A 4 inch loudspeaker sits in the chest of our robot, and this part holds it and finishes the hole.

The chest is a 5 mm plastic wall with a 106 mm round opening, cut level from the front. Around it, on a radius of 58.5 mm seen from the front and at 45 degrees to the upright, sit four M3 brass inserts, square to the skin. Heights are from the opening's centre: at -82, -37, 8, 53 and 98 mm the outside has half widths of 163, 156, 152, 151 and 152 mm and stands 158, 146, 136, 128 and 125 mm ahead of the body's axis. The sections are superellipses, with exponents rising from 2.05 to 2.25.

The speaker has a flat 98 mm flange with four holes on a radius of 44.5 mm. Its moving surround is 76 mm across and rises 2 mm in front of the flange. It weighs 380 g and goes in from the rear of this part before both are fitted from outside.

It is seen by guests and wiped daily. 120 a year.

The back of this part must follow a chest that curves both ways, while the speaker needs a flat. At 120 a year that is a job for sintering in PA12, then filling and painting, with no mould.

The flange is 128 mm across, 11 mm wider than the opening on each side. It follows the chest with 0.1 mm to spare and stands 4 mm proud. A 98 mm plug reaches through the opening, square to the skin at the opening's centre and so tilted up by 12 degrees, with about 3 mm of play or more, and ends in a flat 13 mm behind the skin there. The speaker screws on there with four 2.9 mm thread-forming screws in 2.3 mm pilots.

The bore widens from 80 mm at the speaker, clear of its surround, toward the front, so that the sound spreads. Left open over its full 80 mm, the bore lets a wet cloth or a finger reach the cone, so a grille is sintered across it, in one with the ring. It is 3 mm thick, and its 169 holes of 4 mm leave 39% of the bore open for the sound. It starts 7.5 mm ahead of the flat, 5.5 mm clear of the surround, and a thumb's push of 50 N bends it by about 2 mm. The grille is painted but not filled, so that its holes stay open.

Four M3 screws on a 58.5 mm radius hold the ring to the chest. They are sunk 2 mm, so a cloth does not catch on them.

The part in build123d (millimetres):

```python
"""Speaker ring, where it sits on the robot: z = 0 is the floor, the opening's centre is at z = 677, the body's axis is x = y = 0, and the front is toward -y."""

import functools
import math
from build123d import *

SMALL_PILOT = 2.3
COVER_CLEAR = 3.6
COVER_SEAT = 4
SEAM_Z = 432
HIP_FRONT_R, HIP_BACK_R, HIP_BLEND = 205.5, 192.5, (48, 90)  # radius in front, radius behind, and the degrees from the front between which they blend
TORSO_ROWS = [  # height, half width, depth in front, depth behind, fullness in front, fullness behind
    (466, HIP_BACK_R, 195, HIP_BACK_R, 2, 2), (505, 185, 184, 183, 2, 2), (550, 173, 171, 167, 2, 2), (595, 163, 158, 152, 2.05, 2.05),
    (640, 156, 146, 139, 2.1, 2.1), (685, 152, 136, 128, 2.15, 2.15), (730, 151, 128, 120, 2.2, 2.2), (775, 152, 125, 116, 2.25, 2.3),
    (820, 157, 129, 114, 2.3, 2.4), (865, 165, 138, 115, 2.4, 2.5), (910, 170, 144, 117, 2.5, 2.6), (955, 171, 143, 118, 2.55, 2.6),
    (1000, 170, 135, 117, 2.55, 2.6), (1040, 167, 122, 112, 2.5, 2.5), (1072, 156, 108, 104, 2.35, 2.35), (1095, 125, 93, 92, 2.15, 2.15),
    (1112, 72, 72, 72, 2, 2), (1118, 36, 50, 50, 2, 2)]
SPEAKER_Z = 677
RING_D = 128
RING_SCREW_R = 58.5
SPEAKER_D, SPEAKER_SINK, SPEAKER_SCREW_R = 98, 13, 44.5
GRILLE_AT, GRILLE_T, GRILLE_HOLE, GRILLE_PITCH = 7.5, 3, 4, 5.5  # distance ahead of the speaker's flat, thickness, hole, and step from one ring of holes to the next
HATCH_Z = 600
HATCH_PITCH = (182, 180)
POD_Z = 935
POD_PITCH = (184, 140)
UP = (Align.CENTER, Align.CENTER, Align.MIN)
DOWN = (Align.CENTER, Align.CENTER, Align.MAX)


def polar(radius, degrees):
    return radius * math.cos(math.radians(degrees)), radius * math.sin(math.radians(degrees))


def corners(width, height):
    return [(x * width / 2, y * height / 2) for y in (-1, 1) for x in (-1, 1)]


def oval(half, front, back, n_front=2, n_back=2, count=32):
    """Points round a section: n = 2 is an ellipse, more is fuller."""
    points = []
    for k in range(count):
        c, s = polar(1, 45 + 360 * k / count)
        deep, n = (back, n_back) if s > 0 else (front, n_front)
        reach = (abs(c) ** n + abs(s) ** n) ** (-1 / n)
        points.append((half * reach * c, deep * reach * s))
    return points


def hoop(points):
    return Wire([Edge.make_spline([Vector(p) for p in points], periodic=True, parameters=list(range(len(points) + 1)))])


def hip_ring():
    points = []
    for x, y in oval(1, 1, 1):
        blend = min(max((math.degrees(math.acos(-y)) - HIP_BLEND[0]) / (HIP_BLEND[1] - HIP_BLEND[0]), 0), 1)
        radius = HIP_FRONT_R + (HIP_BACK_R - HIP_FRONT_R) * blend * blend * (3 - 2 * blend)
        points.append((radius * x, radius * y, SEAM_Z))
    return points


@functools.cache
def torso_skin():
    return Solid.make_loft([hoop(hip_ring()), *(hoop([(x, y, z) for x, y in oval(*row)]) for z, *row in TORSO_ROWS)])


@functools.cache
def torso_layer(depth, rings=36, count=32):
    """The body that lies depth inside the torso's skin, or outside it if depth is negative."""
    face, loops = max(torso_skin().faces(), key=lambda f: f.area), []
    for i in range(rings + 1):
        points = [face.position_at(k / count, i / rings) - face.normal_at(k / count, i / rings) * depth for k in range(count)]
        level = sum(p.Z for p in points) / count
        loops.append(hoop([(p.X, p.Y, level if i in (0, rings) else p.Z) for p in points]))
    return Solid.make_loft(loops)


@functools.cache
def on_torso(x, z, side):
    """Where the skin lies at x and z, in front (-1) or behind (1): a plane whose z points outward."""
    point, normal = max(torso_skin().find_intersection_points(Axis((x, 0, z), (0, side, 0))), key=lambda hit: side * hit[0].Y)
    return Plane(point, x_dir=Vector(0, 0, 1).cross(normal), z_dir=normal)


def speaker_seat():
    return on_torso(0, SPEAKER_Z, -1)


def torso_screws():
    """The places of the screws that hold the speaker ring, then of two sets on the robot's back that this part does not use."""
    ring = [on_torso(x, SPEAKER_Z + z, -1) for x, z in (polar(RING_SCREW_R, a) for a in (45, 135, 225, 315))]
    hatch = [on_torso(x, HATCH_Z + z, 1) for x, z in corners(*HATCH_PITCH)]
    pod = [on_torso(x, POD_Z + z, 1) for x, z in corners(*POD_PITCH)]
    return ring, hatch, pod


seat, screws = speaker_seat(), torso_screws()[0]
with BuildPart() as skin:
    with Locations(seat):
        Cylinder(RING_D / 2, 50)
        Cylinder(SPEAKER_D / 2, 50, mode=Mode.SUBTRACT)
    add(torso_layer(-0.1), mode=Mode.INTERSECT)
with BuildPart() as part:
    with Locations(seat):
        Cylinder(RING_D / 2, 2 * SPEAKER_SINK)
    with Locations(seat.offset(-SPEAKER_SINK)):
        Cylinder(RING_D / 2, 8, align=DOWN)
        Cylinder(SPEAKER_D / 2, 9, align=DOWN, mode=Mode.SUBTRACT)
    add(torso_layer(-COVER_SEAT), mode=Mode.INTERSECT)
    add(skin.part, mode=Mode.SUBTRACT)
    with Locations(seat.offset(-SPEAKER_SINK)):
        Cone(40, 44, 20, align=UP, mode=Mode.SUBTRACT)
        with Locations(*(polar(SPEAKER_SCREW_R, a) for a in (45, 135, 225, 315))):
            Cylinder(SMALL_PILOT / 2, 8.5, align=UP, mode=Mode.SUBTRACT)
    with BuildSketch(seat.offset(GRILLE_AT - SPEAKER_SINK)):  # the grille keeps fingers and cloths off the cone
        Circle(43)  # runs into the bore's wall, short of the pilots
        with Locations((0, 0), *(polar(k * GRILLE_PITCH, 60 * j / k) for k in range(1, 8) for j in range(6 * k))):
            Circle(GRILLE_HOLE / 2, mode=Mode.SUBTRACT)
    extrude(amount=GRILLE_T)
    with Locations(*screws):
        Cylinder(COVER_CLEAR / 2, 12, mode=Mode.SUBTRACT)
    with Locations(*(screw.offset(COVER_SEAT / 2) for screw in screws)):
        Cylinder(3.3, 6, align=UP, mode=Mode.SUBTRACT)

result = part.part
```
